Each idler gear in the crawler's wheel drive turns on a fixed pin, which you are to design. The pin stands in a blind hole in an aluminium side cover, 8 mm across and 7 mm deep, and is fitted from the gear's side once the gear is in place.

Take the cover's face as datum. The gear's bronze bush has a bore of 10 mm and is 6 mm long; it runs right against the cover. Beyond it the gear has a recess 17 mm across and 1.5 mm deep, and nothing may stand out past 7.5 mm from the cover. The pin must also keep the gear from drifting off.

Both meshes push the same way, which makes about 800 N across the pin at peak torque. The teeth are 7 mm wide and begin 0.5 mm from the cover. A worn pin must come out from the same side. 400 a year, running in grease.

Fitted through the bush, the pin has to get thinner toward the cover, so it is a stepped piece turned from C45.

The end is 8.03 mm, a press of 0.03 in the 8 mm hole, and 6.7 mm long so that it never bottoms. The shoulder stops it against the cover. The running part is 9.96 mm, 0.04 mm loose in the bush, and 6.1 mm long, which leaves the 6 mm bush 0.1 mm of end play. A head of 16 mm, 1.4 mm thick, hides in the gear's recess and holds the gear.

The weakest section is the 8 mm end at the cover. The load acts at the middle of the teeth, 4 mm away: 800 x 4/50 = 64 MPa. The bush sees 800/(10 x 6) = 13 MPa.

An M4 thread in the head takes a puller. Its core hole ends 6.4 mm down, short of the loaded section.

The part in FreeCAD (millimetres):

```python
"""Idler pin. z = 0 is the head's outer face, and z runs toward the cover, whose face lies at z = 7.5."""

import FreeCAD as App
import Part
from FreeCAD import Vector

PITCH = {2: 0.4, 2.5: 0.45, 3: 0.5, 4: 0.7, 5: 0.8, 6: 1, 8: 1.25}  # ISO metric coarse
LEAD_IN = 0.5  # chamfer on seats, spigots and shaft ends
TUB_HALF = 40.5
GEAR_IN = 33
IDLER_PIN_D = 10
IDLER_SEAT_D = 8
IDLER_PIN_SUNK = 7
IDLER_HEAD = 1.5
Z = Vector(0, 0, 1)


def tapped(point, way, d, depth):
    """A thread, and its core hole two pitches further."""
    thread = Part.makeCylinder(d / 2, depth, point, way)
    core = Part.makeCylinder((d - PITCH[d]) / 2, depth + 2 * PITCH[d], point, way)
    return thread.fuse(core)


def profile(*points):
    """Half section of a turned piece, as (radius, z)."""
    corners = [Vector(r, 0, z) for r, z in points]
    return Part.Face(Part.makePolygon(corners + corners[:1]))


def shaft_end(d, z, way, c=LEAD_IN):
    """Two points of a profile, the chamfer on a diameter d that ends at z toward way; they run from face to mantle at a low end, from mantle to face at a high one."""
    return [(d / 2 - c, z), (d / 2, z - way * c)][::-way]


head, fit, end = IDLER_HEAD - 0.1, TUB_HALF - GEAR_IN, TUB_HALF - GEAR_IN + IDLER_PIN_SUNK - 0.3
# runs with 0.04 of play in its bush; the thinner end is pressed into the cover up to the shoulder
pin = profile((0, 0), *shaft_end(16, 0, -1, 0.3), (8, head), (IDLER_PIN_D / 2 - 0.02, head), (IDLER_PIN_D / 2 - 0.02, fit), (IDLER_SEAT_D / 2 + 0.015, fit),
              *shaft_end(IDLER_SEAT_D + 0.03, end, 1), (0, end)).revolve(Vector(0, 0, 0), Z, 360)
pin = pin.cut(tapped(Vector(0, 0, 0), Z, 4, 5))  # for a puller

result = pin
Part.show(result)
```
